This is the foot fitting that joins a drone's leg to its skid; 200 a year.

Datum: the point where the two tube axes cross at a right angle, z up the leg. The leg is a 25 mm tube that ends at z = 10. The skid is a 16 × 0.8 mm tube of 6061-T6 that passes straight through, with a 3.4 mm hole across its middle, along z. The leg leans 21° outward from the vertical.

Foam sleeves near the skid's ends, centred 201 mm from its middle, touch the ground and hold its axis 16 mm up. They squash by nearly 3 mm in a hard landing. Until then, the fitting must stay off the ground.

A 3 g landing puts 130 N, straight up, on the skid. Fitters must be able to turn the skid parallel to the aircraft before they fix the leg, and to change a bent leg later. Grass, grit and wet ground are normal.

Two crossing bores and a clamp suit a milled block of 6061-T6, anodised against wet grass.

The leg's seat is 25.1 mm, 26 mm deep, with a 0.7 mm lead-in and walls of about 2 mm. It is slit on one side and closed by an M3 screw through an ear, so the skid can be aligned first and the leg can come out again. The slit is drawn for a 63 mm saw whose arc ends 2.6 mm above the seat's floor, so nearly the whole seat closes. The saw enters from the ear's side, centred at x = 40, z = 28, with room for 32 mm flanges. Sunk from above, at x = 19, z = 43, its centre would lie only 7 mm above the fitting's top, and its 16 mm arbor alone needs 8 mm.

The skid runs in a 16.1 mm bore. One M3 × 22 screw goes down inside the leg's seat, through the skid, into 4 mm of thread below it.

The body ends 12 mm below the skid's axis. Leaning 21°, a full 29 mm cylinder would touch the ground at its edge. Two 45° slopes leave a keel 11 mm wide, 16 − 11.2 − 2.0 = 2.8 mm clear with the foam unloaded. On the end sleeves alone, that is too little in a 3 g landing, because the skid bends as well: 65 N on each sleeve, 186.5 mm out from the fitting's side, gives 65 × 186.5³ / (3 × 69 000 × 1106) = 1.8 mm. With nearly 3 mm of squash, the fitting would need about 4.8 mm and be 2 mm short.

So two more of the same foam sleeves, 32 mm across and 76 mm long, are asked of the skid's designer, one against each side of the fitting, centred 52.5 mm from the skid's middle. The ear and its screw sit above them, out of their way. The fitting must not be used without them. Each sleeve gives about 65 / 3 = 22 N/mm, and an end sleeve in line with the skid's bend 13 N/mm, so the middle sinks only 65 / (22 + 13) = 1.9 mm, and the fitting stays 0.9 mm off the ground.

CAD program (OpenSCAD, mm):

```openscad
// Tee. About the skid's axis, the leg along +z. Two slopes keep it 2.8 mm off the ground while the foam is unloaded.

$fn = 96;
eps = 0.01;

CLEAR_3 = 3.4;
SEAT_BORE = 25.1;
TEE_D = 29;
TEE_TOP = 36;
TEE_FLOOR = 10;
TEE_LOW = 12;
TEE_PINCH = [19.5, 30];
TEE_EAR = 11;
SLIT = 1.5;
SKID_D = 16;

TEE_EAR_LOW = 25;
TEE_EDGE = 1;
TEE_KEEL = 5.5;
TEE_LEAD_IN = 0.7;
TEE_EAR_ROUND = 1;
TEE_EAR_FILLET = 3.2;
// the saw enters from the ear's side, with room for 32 mm flanges; the slit ends in its arc just over the seat's floor, so that nearly the whole seat closes on the leg
TEE_SAW_D = 63;
TEE_SAW_AT = [40, 28];

module body() {
    rotate_extrude()
        polygon([
            [0, -TEE_LOW],
            [TEE_D / 2 - TEE_EDGE, -TEE_LOW],
            [TEE_D / 2, -TEE_LOW + TEE_EDGE],
            [TEE_D / 2, TEE_TOP],
            [0, TEE_TOP]
        ]);
}

module slopes() {
    for (s = [-1, 1])
        rotate([90, 0, 0])
            linear_extrude(2 * TEE_D, center = true)
                polygon([
                    [s * (TEE_KEEL - eps), -TEE_LOW - eps],
                    [s * TEE_D, -TEE_LOW - eps],
                    [s * TEE_D, TEE_D - TEE_KEEL - TEE_LOW]
                ]);
}

module ear_profile() {
    // centre of the fillet between the ear's side and the round body
    fy = TEE_EAR / 2 + TEE_EAR_FILLET;
    fx = sqrt(pow(TEE_D / 2 + TEE_EAR_FILLET, 2) - fy * fy);

    offset(r = TEE_EAR_ROUND) offset(delta = -TEE_EAR_ROUND)
        translate([0, -TEE_EAR / 2])
            square([TEE_PINCH[0] + 4, TEE_EAR]);
    difference() {
        polygon([[0, 0], [fx, -fy], [fx, fy]]);
        for (s = [-1, 1])
            translate([fx, s * fy]) circle(TEE_EAR_FILLET);
    }
}

module seat() {
    translate([0, 0, TEE_FLOOR])
        cylinder(d = SEAT_BORE, h = TEE_TOP - TEE_FLOOR + eps);
    translate([0, 0, TEE_TOP - TEE_LEAD_IN])
        cylinder(r1 = SEAT_BORE / 2, r2 = SEAT_BORE / 2 + TEE_LEAD_IN + eps, h = TEE_LEAD_IN + eps);
}

module pinch_holes() {
    translate([TEE_PINCH[0], 0, TEE_PINCH[1]]) {
        rotate([90, 0, 0]) cylinder(d = CLEAR_3, h = TEE_EAR / 2 + eps);
        rotate([-90, 0, 0]) cylinder(d = 3, h = TEE_EAR / 2 + eps);
    }
}

module tee() {
    difference() {
        union() {
            difference() {
                body();
                slopes();
            }
            translate([0, 0, TEE_EAR_LOW])
                linear_extrude(TEE_TOP - TEE_EAR_LOW) ear_profile();
        }
        seat();
        rotate([90, 0, 0])
            cylinder(d = SKID_D + 0.1, h = 2 * TEE_D, center = true);
        translate([TEE_SAW_AT[0], 0, TEE_SAW_AT[1]])
            rotate([90, 0, 0])
                cylinder(d = TEE_SAW_D, h = SLIT, center = true, $fn = 192);
        pinch_holes();
        cylinder(d = CLEAR_3, h = TEE_FLOOR + eps);
        translate([0, 0, -TEE_LOW - eps])
            cylinder(d = 3, h = TEE_LOW + 2 * eps);
    }
}

tee();
```
